This cover closes the round body of a utility drone over its batteries. Heights count from the seat of its foam gasket. The gasket is 4.5 mm high, lies between radii of 174.5 and 184 mm, and should be pressed 1.5 mm, at which it pushes back with about 20 kPa; inside it stands a lip of 172 mm radius, 8 mm high. The packs reach 14.5 mm up over 206 x 186 mm. Two satellite receivers, 60 mm across and 14 mm high, hang under the cover 100 mm either side of the middle and need a view of the sky through it. A latch keeper 34 mm wide and a hinge leaf 60 mm wide sit at opposite ends, with four 2.2 mm screws each, at ±12.5 mm and at ±16 and ±24 mm across. In flight, suction lifts it with 14 N. Rain and sun are normal; 200 are needed a year.

The receivers rule out metal, and the shape is a shallow dish, so I form it from 2.5 mm polycarbonate sheet. Paint with no metal in it keeps off the sun, which would turn bare polycarbonate brittle. The wall comes out at 2 mm. Nothing stiffens it from behind, and suction must not lift the rim off its seat. The foam pushes up too: under a rim 2 mm wide lie 2260 mm² of it, which at 20 kPa give 45 N. So 59 N in all lift the lid, and only the latch and the hinge hold it down. Halfway between them the rim can bow up, and I have no sum that shows 2 mm to be stiff enough there. Before the 200 are made, shut a first lid, pull it up by the middle with 14 N and measure at both sides: a rim more than 3 mm above the seat presses the foam by less than the 1.5 mm that it needs against rain, and at 4.5 mm it has left the foam. If it stands higher than 3 mm, the lid needs a catch at each side as well.

The rim has a radius of 181 mm, over the foam, and ends 3 mm above the seat, which gives the 1.5 mm of squeeze at the latch and the hinge; at the sides the first lid must show it. The flat underside lies 33 mm up, so the receivers clear the packs by 4.5 mm. The side leans 5° to leave the tool, and the edge is rounded to 28 mm.

A band 90 mm wide and 3 mm proud runs from hinge to latch. Its stepped edges stiffen the top along the line between the two fittings, and both fittings sit on its rounded ends. Eight holes of 2.4 mm take their screws.

The part in build123d (millimetres):

```python
"""Lid. The gasket's seat is at z = 54, and the latch is at +x."""

import functools
import math
from build123d import *

LID_WALL = 2
CLEAR = {2.2: 2.4, 2.5: 2.9, 3: 3.4, 4: 4.5, 5: 5.3, 6: 6.4}  # clearance holes by thread
LID_R, LID_RIM, LID_TOP, LID_ROUND, LID_DRAFT = 181, 57, 89, 28, 5
BAND_W, BAND_RISE, BAND_FLARE, BAND_ROUND = 90, 3, 1.5, 5
FITTING_T = 2.5
KEEPER_ANGLE = 23
KEEPER_SCREWS = [(y, KEEPER_ANGLE + a) for y in (-12.5, 12.5) for a in (-12, 12)]
LEAF_ANGLE = 14
LEAF_SCREWS = [(y, LEAF_ANGLE) for y in (-24, -16, 16, 24)]
HIGH = (Align.CENTER, Align.CENTER, Align.MAX)


def polar(r, angle):
    return Vector(r * math.cos(math.radians(angle)), r * math.sin(math.radians(angle)))


def tan(angle):
    return math.tan(math.radians(angle))


REAR = Rot(0, 0, 180)
LID_CORNER_R = LID_R - (LID_TOP - LID_RIM) * tan(LID_DRAFT)
BAND_CENTRE = Vector(LID_CORNER_R + BAND_FLARE - LID_ROUND * tan(45 - LID_DRAFT / 2), LID_TOP + BAND_RISE - LID_ROUND)  # of its rounded edge
LID_SKIRT = LID_RIM - 10  # the form runs on below the rim


@functools.cache
def dome(inset=0.0, band=False):
    top = LID_TOP + BAND_RISE * band - inset
    corner = LID_CORNER_R + BAND_FLARE * band - inset * tan(45 - LID_DRAFT / 2)
    with BuildPart() as solid:
        with BuildSketch(Plane.YZ) as section:
            Polygon((0, LID_SKIRT), (corner + (top - LID_SKIRT) * tan(LID_DRAFT), LID_SKIRT), (corner, top), (0, top), align=None)
            fillet(section.vertices().sort_by_distance((corner, top, 0))[0], LID_ROUND - inset)
        revolve(axis=Axis.Z)
    return solid.part


@functools.cache
def lid_form(inset=0.0):
    """The dome with the raised band that runs from hinge to latch."""
    half = BAND_W / 2 - inset
    with BuildPart() as solid:
        add(dome(inset, True))
        Box(3 * LID_R, 2 * half, 3 * LID_TOP, mode=Mode.INTERSECT)
        fillet([e for e in solid.edges() if abs(abs(e.center().Y) - half) < 0.01 and e.center().Z > LID_SKIRT + 1], BAND_ROUND - inset)
        add(dome(inset))
    return solid.part


def band_point(angle, out):
    return BAND_CENTRE + polar(LID_ROUND + out, angle)


def band_seat(y, angle):
    """Where a screw head bears on a fitting that follows the band's rounded edge."""
    at, way = band_point(angle, FITTING_T), polar(1, angle)
    return Rot(0, 0, math.degrees(math.asin(y / at.X))) * Plane((at.X, 0, at.Y), (0, 1, 0), (way.X, 0, way.Y)).location


def band_seats(screws):
    return [band_seat(y, angle) for y, angle in screws]


LID_SEATS = band_seats(KEEPER_SCREWS) + [REAR * seat for seat in band_seats(LEAF_SCREWS)]

with BuildPart() as lid:
    add(lid_form())
    add(lid_form(LID_WALL), mode=Mode.SUBTRACT)
    split(bisect_by=Plane.XY.offset(LID_RIM))
    with Locations(*LID_SEATS):
        Cylinder(CLEAR[2.2] / 2, 8, align=HIGH, mode=Mode.SUBTRACT)

result = lid.part
```
